- Backbone of a small quadcopter: joins four arms and carries boards, camera cage and tail. 3,000 a year, outdoors, as light as possible.
- Datum: midpoint of the motors, x left, y aft, mm.
- Arms, 13 wide and 6 thick, lie against the underside. A lower plate of 2.5 mm aluminium clamps them from below and shares their load. M3 screws come up from below and must find thread here: (±19, -13), (±29.5, -22.3), (±19, 25), (±30.1, 33.5). The four at ±19 are the stack screws: they go on up through the plate and carry the boards, on a 38 square.
- Posts on top, M3 screws from below: (±14.5, -75), (±13.5, -31), (±12.5, 40), (±10, 78).
- Camera side plates, 2 thick: tabs 7 long at (±10.5, -66), to be gripped endwise.
- Strap, 18 x 1.5, passes at (±18.75, -58); a 2.5 mm cable tie at (-0.5, 57) and (-11.5, 57).
- An antenna lead dips through the tail on the centreline.
- Spare M3 pattern: 30.5 square, centred at (0, 6), clear of the arms.
- Load: 100 N up or down at a motor, 118 mm beyond the outer arm screw.

The knock brings about 11.8 N m into an arm's root, so the plate is 7075-T6, 2.5 mm thick, and keeps its full thickness wherever an arm bears. Lobes reach 19 mm out along each arm from the inner screw.

Such a thin plate gives an M3 screw few threads. Eight 4.2 mm holes take clinch nuts instead. These must be the hardened kind made for stainless sheet: 7075-T6 has about 87 HRB, and common steel clinch nuts grip only in sheet up to about 80.

Weight comes out where the load is small: three pockets in the underside of nose and tail leave a 0.8 mm skin, with solid metal round the post screws, tab slots and tie slots. A 32 mm hole opens the middle, clear of the arms' ends. The spare square is turned 45°, so its holes fall between the arms.

The tab slots are 6.92 mm long and grip a 7 mm tab by its ends; reliefs free the corners. A notch in the tail edge passes the antenna lead. Everything is milled from sheet, from the underside alone, because all but the pockets goes straight through. Stress at the arm roots remains to be tested.

The part in FreeCAD (millimetres):

```python
"""Main plate."""

import math
import FreeCAD as App
import Part
from FreeCAD import Vector

MOTOR_X, MOTOR_Y = 118, 100.5  # motor axes from the centre
STACK, STACK_Y = 38, 6  # square of the stack screws, and its centre aft of the motors' centre
CORNERS = [(1, -1), (-1, -1), (-1, 1), (1, 1)]  # front left, front right, rear right, rear left
MAIN_T = 2.5
THIN_T = 2
M3_HOLE = 3.2
ARM_SCREW_PITCH = 14  # from the stack screw to the outer arm screw
LOBE, LOBE_W = 19, 14.5  # the plates reach so far along each arm, so wide
PRESS_NUT_HOLE = 4.2
NOSE_Y, NOSE_W, TAIL_Y = -93, 47, 84
MAIN_NOSE = [(15, NOSE_Y, 5), (NOSE_W / 2, -77, 14), (NOSE_W / 2, -38, 8)]  # x, y, radius
MAIN_WAIST = (23, STACK_Y, 22)
MAIN_TAIL = [(18, 38, 3), (16.5, 62, 30), (18.5, TAIL_Y, 6), (4, TAIL_Y, 2), (3, 77, 2)]
SPARE_SQUARE = 30.5  # the standard FPV stack pattern of four M3, for catalogue boards; turned 45 degrees, between the arms' roots
CENTRE_HOLE = 32
PLATE_SKIN = 0.8  # over the pockets in the main plate's underside
MAIN_POCKETS = [[(11, -89, 3), (11, -80, 2), (7, -76, 3), (7, -57, 3), (10, -53, 3), (10, -20, 4)], [(8.5, 32, 3), (8.5, 52, 3)], [(9, 62, 3), (9, 73.5, 3)]]
NOSE_POSTS = [(side * x, y) for x, y in ((14.5, -75), (13.5, -31)) for side in (1, -1)]
REAR_POSTS = [(side * x, y) for x, y in ((12.5, 40), (10, 78)) for side in (1, -1)]
NOSE_DECK_W = 36
CAMERA_W = 19
TAB_Y = -66
TAB_L = 7
TAB_RELIEF = 2
TAB_PLAY = 0.2
PINCH = 0.08  # a side plate is so much higher than the posts, and its tabs so much longer than their slots
SIDE_X = (CAMERA_W + THIN_T) / 2
STRAP_Y, STRAP_W, STRAP_T, STRAP_SLOT = -58, 18, 1.5, 2.2
CAPACITOR_D = 10
CAPACITOR_AT = (-6, 57)
TIE_W, TIE_T = 2.5, 1


def corner_arc(before, corner, after, radius):
    """Start, middle and end of the arc that rounds a corner."""
    a, b = (before - corner).normalize(), (after - corner).normalize()
    half = a.getAngle(b) / 2
    reach = radius / math.tan(half)
    return corner + a * reach, corner + (a + b).normalize() * (radius / math.sin(half) - radius), corner + b * reach


def rounded(corners):
    """A polygon of (x, y, radius) corners, each rounded to its own radius."""
    arcs = []
    for before, here, after in zip(corners[-1:] + corners[:-1], corners, corners[1:] + corners[:1]):
        arcs.append(corner_arc(*(Vector(p[0], p[1], 0) for p in (before, here, after)), here[2]))
    edges = []
    for here, arc, following in zip(corners, arcs, arcs[1:] + arcs[:1]):
        if here[2]:
            edges.append(Part.Arc(*arc).toShape())
        edges.append(Part.LineSegment(arc[2], following[0]).toShape())
    return Part.Face(Part.Wire(edges))


def both_sides(half):
    return half + [(-x, y, r) for x, y, r in reversed(half)]


def arm_vector(fore_aft):
    """From the left motor to its stack screw; fore_aft is -1 in front and 1 behind."""
    return Vector(STACK / 2 - MOTOR_X, STACK_Y + fore_aft * (STACK / 2 - MOTOR_Y), 0)


def on_arm(corner, s, v=0):
    side, fore_aft = corner
    along = arm_vector(fore_aft).normalize()
    point = Vector(MOTOR_X, fore_aft * MOTOR_Y, 0) + along * s + Vector(-along.y, along.x, 0) * (v * fore_aft)
    return Vector(side * point.x, point.y, 0)


def arm_length(fore_aft):
    return arm_vector(fore_aft).Length


def lobe(fore_aft):
    """The two corners of a plate's lobe on a left arm, the one at the waist last."""
    points = [on_arm((1, fore_aft), arm_length(fore_aft) - LOBE, v) for v in (-LOBE_W / 2, LOBE_W / 2)]
    return [(p.x, p.y, 3) for p in points]


STACK_HOLES = [on_arm(c, arm_length(c[1])) for c in CORNERS]
ARM_HOLES = [on_arm(c, arm_length(c[1]) - ARM_SCREW_PITCH) for c in CORNERS]
TIE_SLOTS = [(CAPACITOR_AT[0] + side * (CAPACITOR_D + TIE_T) / 2, CAPACITOR_AT[1]) for side in (1, -1)]


def tab_slots():
    """Each slot grips its tab by the ends; reliefs in the sides free the corners."""
    x, y, relief = (THIN_T + TAB_PLAY) / 2, (TAB_L - PINCH) / 2, TAB_RELIEF - 0.2
    deep, r = x + relief / 2, relief / 2 - 0.1
    end = [(x, y - relief, 0), (deep, y - relief, r), (deep, y, r)]
    slot = rounded(both_sides([(a, -b, radius) for a, b, radius in reversed(end)] + end))
    return [slot.translated(Vector(side * SIDE_X, TAB_Y, 0)) for side in (1, -1)]


def strap_slot(x, y, length, width):
    """A slot along y with round ends, whose centres are length apart."""
    r, h = width / 2, length / 2
    return Part.Face(Part.Wire([
        Part.LineSegment(Vector(x + r, y - h, 0), Vector(x + r, y + h, 0)).toShape(),
        Part.Arc(Vector(x + r, y + h, 0), Vector(x, y + h + r, 0), Vector(x - r, y + h, 0)).toShape(),
        Part.LineSegment(Vector(x - r, y + h, 0), Vector(x - r, y - h, 0)).toShape(),
        Part.Arc(Vector(x - r, y - h, 0), Vector(x, y - h - r, 0), Vector(x + r, y - h, 0)).toShape(),
    ]))


def hole(x, y, diameter):
    return Part.makeCylinder(diameter / 2, MAIN_T, Vector(x, y, 0))


outline = rounded(both_sides(MAIN_NOSE + lobe(-1)[1:] + [MAIN_WAIST] + lobe(1)[::-1] + MAIN_TAIL))
plate = outline.extrude(Vector(0, 0, MAIN_T))

cuts = [rounded(both_sides(pocket)).extrude(Vector(0, 0, MAIN_T - PLATE_SKIN)) for pocket in MAIN_POCKETS]
cuts += [hole(p.x, p.y, PRESS_NUT_HOLE) for p in STACK_HOLES + ARM_HOLES]
cuts += [hole(x, y, M3_HOLE) for x, y in NOSE_POSTS + REAR_POSTS]
cuts.append(hole(0, STACK_Y, CENTRE_HOLE))
spare = SPARE_SQUARE / math.sqrt(2)
cuts += [hole(x, STACK_Y + y, M3_HOLE) for x, y in ((spare, 0), (0, spare), (-spare, 0), (0, -spare))]

slots = [strap_slot(side * (NOSE_DECK_W + STRAP_T) / 2, STRAP_Y, STRAP_W, STRAP_SLOT) for side in (1, -1)]
slots += [strap_slot(x, y, TIE_W, STRAP_SLOT) for x, y in TIE_SLOTS]
slots += tab_slots()
cuts += [slot.extrude(Vector(0, 0, MAIN_T)) for slot in slots]

result = plate.cut(cuts)
Part.show(result)
```
